A carafe's stopper is a hollow plastic cup with a boss in the middle. The deck closes the cup for good, making it an airtight insulating cell that is welded at 20 °C and later heated to 95 °C.

Heights are from the cup's inner ledge. The cup's socket above the ledge is 71.2 mm in bore and 2 mm deep; the ledge is 0.8 mm wide. The boss, of PP like the cup, is 11.6 mm across and ends level with the ledge. In its mouth lies an O-ring, in an 8 mm pocket, that the deck must keep from coming out.

A 5 mm valve rod slides through the centre. Round it a spring of 9.7 mm inside diameter stands on the deck, pushing with up to 13.4 N, and must stay centred; its moving upper seat comes down to 10.1 mm. Washing water gets in here. 100,000 per year.

The cell's air is the main load. Warmed from 20 to 95 °C it gains about 0.26 bar, which lifts the deck with some 100 N (3,900 mm² × 0.026 MPa). Held at rim and boss, the plate spans about 30 mm. Being a ring, it is stressed most beside the boss: at 2 mm thickness with some 4 MPa if the rim is held stiffly, and 7 MPa if the rim can tilt. PP at 95 °C yields at about 10 MPa, so the deck holds, but with little to spare.

It is moulded in PP, to weld to the cup. Both joints are ultrasonic shear joints. A deck moulded to the cup's own sizes, 71.2 mm at the socket and 11.6 mm at the boss, would have nothing to melt and would not weld. So the program draws it as moulded, with 0.25 mm more on each side to melt: 71.7 mm across the rim and 11.1 mm in the skirt's bore. The rim sinks into the socket as it melts, and a short skirt reaches 2 mm down round the boss, so the weld there runs along the boss's side and stays clear of the O-ring. The deck's centre covers the pocket and shuts the O-ring in.

The rod's hole is 5.6 mm, wide enough that the deck doesn't guide the rod. Round it stands a spigot 8.8 mm across and 5 mm high, which centres the spring and ends 3 mm below the spring's upper seat at its lowest. The gate is on the spigot's top, away from both welds.

CAD program (CadQuery, mm):

```python
"""Stopper deck. Seals the body's hollow as an insulating cell, shuts in the rod seal, and seats the spring. The cup's inner ledge lies at z = -3."""

import cadquery as cq

DECK_R, DECK_Z, DECK_H, BOSS_R, SPIGOT_R, SPIGOT_H = 35.6, -1, 2, 5.8, 4.4, 5
ROD_D = 5


def profile(*corners):
    """A closed section in the XZ plane through corners (x, z) or (x, z, radius)."""
    points = [c[:2] for c in corners]
    section = cq.Sketch().polygon(points + points[:1])
    for x, z, radius in (c for c in corners if len(c) == 3):
        section = section.reset().vertices(cq.selectors.NearestToPointSelector((x, z, 0))).fillet(radius)
    return section.reset()


shear = 0.25  # interference a side at both welds, which melts away; 0 gives the deck as welded

under, bore, top = DECK_Z - DECK_H, ROD_D / 2 + 0.3, DECK_Z + SPIGOT_H
section = profile(
    (bore, under), (BOSS_R - shear, under), (BOSS_R - shear, under - 1.2), (BOSS_R + 0.3, under - 2), (BOSS_R + 1.4, under - 2), (BOSS_R + 1.5, under, 0.5),
    (DECK_R - 0.2, under), (DECK_R + shear, under + 0.5), (DECK_R + shear, DECK_Z), (SPIGOT_R, DECK_Z), (SPIGOT_R - 0.1, top, 0.6), (bore + 0.1, top))

result = cq.Workplane("XZ").placeSketch(section).revolve(360, (0, 0, 0), (0, 1, 0))
```
